A prosthetic hand turns by hand about the forearm, clicks at every 15° and can be locked at each click. This part is the fixed track for both. Centre it on the forearm axis.
- Lies in a 0.9 mm gap between an aluminium coupling ring, 36 mm in diameter, and the turning wrist base.
- The ring has a pilot 27.4 mm in diameter and 0.7 mm high, with an inner bore of 25.5 mm and four slots 4.4 mm wide across it, at 90°. These must keep the part from turning.
- Ten sprung balls, 3 mm in diameter, press on it at 15.8 mm radius with 6 N each when seated in a hole, and up to 12 N when pressed in between holes. They sit at multiples of 30°, with two places left free.
- A lock dog, 1.7 mm thick, comes in from outside at one of these free places, as far as 17.8 mm radius and 0.05 mm clear of the ring.
- Locked torque 5 N m. The clicks should hold about 1 N m or more.
- Sweat and years of clicking; 300 a year.

Steel balls would soon dent aluminium, so the track is a separate hardened plate. Stainless 420 hardens and stands sweat. The part is flat, so it is laser-cut from 0.8 mm strip, which leaves 0.1 mm of running gap.

Twenty-four holes of 2.4 mm at 15.8 mm radius give the 15° steps, and all ten balls drop in at each. A 3 mm ball sinks 0.6 mm and must climb the hole's edge: 10 × 6 N × 1.2 / 0.9 × 15.8 mm = 1.26 N m before friction.

The rim is 37.8 mm in diameter, with 24 notches 2.1 mm wide and 1.2 mm deep in line with the holes. Their width lets the 1.7 mm dog enter easily, at the price of a little play. With 5 N m the dog presses with about 273 N on 1.1 by 0.75 mm, or some 330 MPa, which also asks for hard steel. To give the dog that whole face, the notches' corner radii are 0.1 mm at most, which the laser can cut: they end level with its tip. Radii of 0.25 mm would reach 0.15 mm past the tip, and its sharp corner would land on them first.

Four inner tabs, 4.3 mm wide, drop into the ring's slots and carry the torque without screws.

The part in CadQuery (millimetres):

```python
"""Detent plate. The hardened track of the plungers' balls, with a notch for the lock at each step; four tabs key it to the coupling ring."""

import cadquery as cq

DETENT_R = 15.8
DETENTS = 24
DETENT_T, DETENT_HOLE, DETENT_PILOT, DETENT_TAB, DETENT_RIM, DETENT_NOTCH = 0.8, 2.4, (27.4, 0.7), 4.4, (17.7, 18.9), 2.1
WRIST_BUSH_D = 25.5

plate = (
    cq.Workplane("XY")
    .circle(DETENT_RIM[1])
    .circle(DETENT_PILOT[0] / 2 + 0.1)
    .polarArray(DETENT_R, 0, 360, DETENTS)
    .circle(DETENT_HOLE / 2)
    .extrude(DETENT_T)
)

tabs = (
    cq.Workplane("XY")
    .polarArray(DETENT_PILOT[0] / 2, 0, 360, 4)
    .rect(DETENT_PILOT[0] - WRIST_BUSH_D - 0.3, DETENT_TAB - 0.1)
    .extrude(DETENT_T)
)

notch = cq.Workplane("XY").rect(2, DETENT_NOTCH).extrude(DETENT_T).edges("|Z").fillet(0.1)  # the corners end level with the dog's tip
notches = (
    cq.Workplane("XY")
    .polarArray(DETENT_RIM[0] + 1, 0, 360, DETENTS)
    .eachpoint(lambda loc: notch.val().moved(loc))
)

result = plate.union(tabs).cut(notches)
```
